- Closes the service opening of an infrared sensor's housing on an outdoor patrol robot. It comes off when the sensor is changed.
- Datum: centre of the housing's flat rim, which stands upright. The rim measures 64 mm (x) by 70 mm (y), with 8 mm corner radii.
- The opening runs from x = −23 to 29 mm and from y = −22.2 to 22.2 mm.
- The rim has 1.75 mm pilot holes for 2.2 mm tapping screws at (±20, ±27).
- A bead of liquid gasket on the rim does the sealing.
- Nothing may overhang the rim.
- Loads: rain, hose spray and a pressing hand.
- 800 a year.

The lid only has to stay flat on a bead of sealant, so a plain sheet blank is enough. I cut it by laser from 1.5 mm 5052, tumble the edges and powder-coat it against weather.

It measures 62 × 68 mm, which keeps its edge at least 1 mm inside the rim all round and allows for placing error. The opening sits off centre, so the narrowest lap is on the +x side: 31 − 29 = 2 mm. The opposite side laps 8 mm and the ends 11.8 mm.

The corners have a 12 mm radius and still leave more than 5 mm of metal outside each screw hole. The holes are 2.5 mm, so the 2.2 mm screws pass freely after coating and find pilots that are slightly out of place.

The part in build123d (millimetres):

```python
"""Drop lid."""

from build123d import *

UP = (0, 0, 1)
DOWN = (0, 0, -1)


def four(x, y, cx=0, cy=0):
    return [(cx + i * x, cy + j * y) for i in (-1, 1) for j in (-1, 1)]


def level(spots, z):
    return [(x, y, z) for x, y in spots]


DROP_SIZE = (50, 64, 70)
DROP_SCREWS = four(20, 27)
DROP_LID_T = 1.5


def rod(d, length, at, way=UP):
    return Solid.make_cylinder(d / 2, length, Plane(at, z_dir=way))


def drill(d, depth, spots, way=DOWN, point=False):
    for at in spots:
        add(rod(d, depth, at, way), mode=Mode.SUBTRACT)
        if point:
            add(Solid.make_cone(d / 2, 0, 0.3 * d, Plane(Vector(at) + Vector(way) * depth, z_dir=way)), mode=Mode.SUBTRACT)


def slab(sketch, z0, z1, mode=Mode.ADD, plane=Plane.XY):
    extrude(plane.offset(z0) * sketch, z1 - z0, dir=plane.z_dir, mode=mode)


def oblong(w, h, r=0.0, x=0.0, y=0.0):
    with BuildSketch() as s, Locations((x, y)):
        RectangleRounded(w, h, r) if r else Rectangle(w, h)
    return s.sketch


with BuildPart() as p:
    slab(oblong(DROP_SIZE[1] - 2, DROP_SIZE[2] - 2, 12), 0, DROP_LID_T)
    drill(2.5, DROP_LID_T, level(DROP_SCREWS, DROP_LID_T))

result = p.part
```
